The top of a printer's frame, 490 wide and 450 mm deep, needs a cover over the guide rods at its sides, x ±197, and over its rear. Count x from the centre line and y from the front. The print head works up through the opening: keep x within ±170 clear, from the front back to y 365. Carriages run 1 mm below the frame's top, so nothing may hang down over them. The side rails have M3 threads at x ±227.5, y 95, 225 and 340. Posts 35 mm square fill the four corners and get caps of their own. A wall of 1.5 mm sheet runs between the side rails, its rear face at y 415 and its upper edge level with the frame's top.

Two lines rise at y 432.5: a 9 mm loom at x 35, which arrives with its M16 gland already fitted, and a 4 mm feed tube at x 126, led through a grommet. It is seen from above all day. 120 a year.

One U-shaped sheet covers both rods and the rear in a single piece: two side strips 65 mm wide and a rear strip 77 mm deep, round an opening 360 mm wide that ends at y 373. That leaves the head 8 mm or more all round.

With carriages 1 mm underneath, stiffening folds can't point down, and the rails carry the side strips anyway, as the wall's upper edge carries the rear one. So it stays flat: 1.5 mm aluminium 5052, laser-cut and powder-coated, on six M3 screws. The corners are notched 35.5 mm wide, so the caps sit on the posts and not on the sheet.

The loom can't be threaded through a closed hole with its gland on. Its 16.3 mm hole therefore opens to the rear edge by a 10 mm slot: the 9 mm loom slips in sideways, then the gland drops into the hole and is locked by its nut. The feed tube has a 16 mm hole for its grommet.

The model, in build123d:

```python
"""Deck."""

from build123d import *

SIDES = (-1, 1)
CUT = Mode.SUBTRACT
CLEAR = {2: 2.4, 3: 3.4, 4: 4.5, 5: 5.5, 6: 6.6}
FRAME_W, FRAME_D = 490, 450
PROFILE = 35
SHEET = 1.5
OUTER_X = FRAME_W / 2
POST_X = OUTER_X - PROFILE / 2
FRONT_Y = PROFILE / 2
REAR_Y = FRAME_D - PROFILE / 2
RAIL_SCREW_Y = (95, 225, 340)
DECK_X, DECK_FRONT, DECK_REAR = 180, 4, 373
GROMMET_HOLE = 16
GLAND_HOLE = 16.3
GLAND_SLOT = 10  # the loom comes with its glands on, and slips in from the side
LOOM_X, TUBE_X = 35, 126


def circles(points, d, mode=CUT):
    with Locations(*points):
        Circle(d / 2, mode=mode)


def rectangle(x0, x1, y0, y1, r=0, mode=Mode.ADD):
    with Locations(((x0 + x1) / 2, (y0 + y1) / 2)):
        RectangleRounded(abs(x1 - x0), abs(y1 - y0), r, mode=mode) if r else Rectangle(abs(x1 - x0), abs(y1 - y0), mode=mode)


POSTS = [(s * POST_X, y) for y in (FRONT_Y, REAR_Y) for s in SIDES]
RAIL_SCREWS = [(s * POST_X, y) for s in SIDES for y in RAIL_SCREW_Y]


def post_notches(ys):
    for x, y in POSTS:
        if y in ys:
            with Locations((x, y)):
                RectangleRounded(PROFILE + 1, PROFILE + 1, 1, mode=CUT)


with BuildPart() as part:
    with BuildSketch():
        rectangle(-OUTER_X, OUTER_X, DECK_FRONT, FRAME_D)
        rectangle(-DECK_X, DECK_X, -10, DECK_REAR, 4, CUT)
        post_notches([FRONT_Y, REAR_Y])
        circles(RAIL_SCREWS, CLEAR[3])
        circles([(LOOM_X, REAR_Y)], GLAND_HOLE)
        rectangle(LOOM_X - GLAND_SLOT / 2, LOOM_X + GLAND_SLOT / 2, REAR_Y, FRAME_D, mode=CUT)
        circles([(TUBE_X, REAR_Y)], GROMMET_HOLE)
    extrude(amount=SHEET)

result = part.part
```
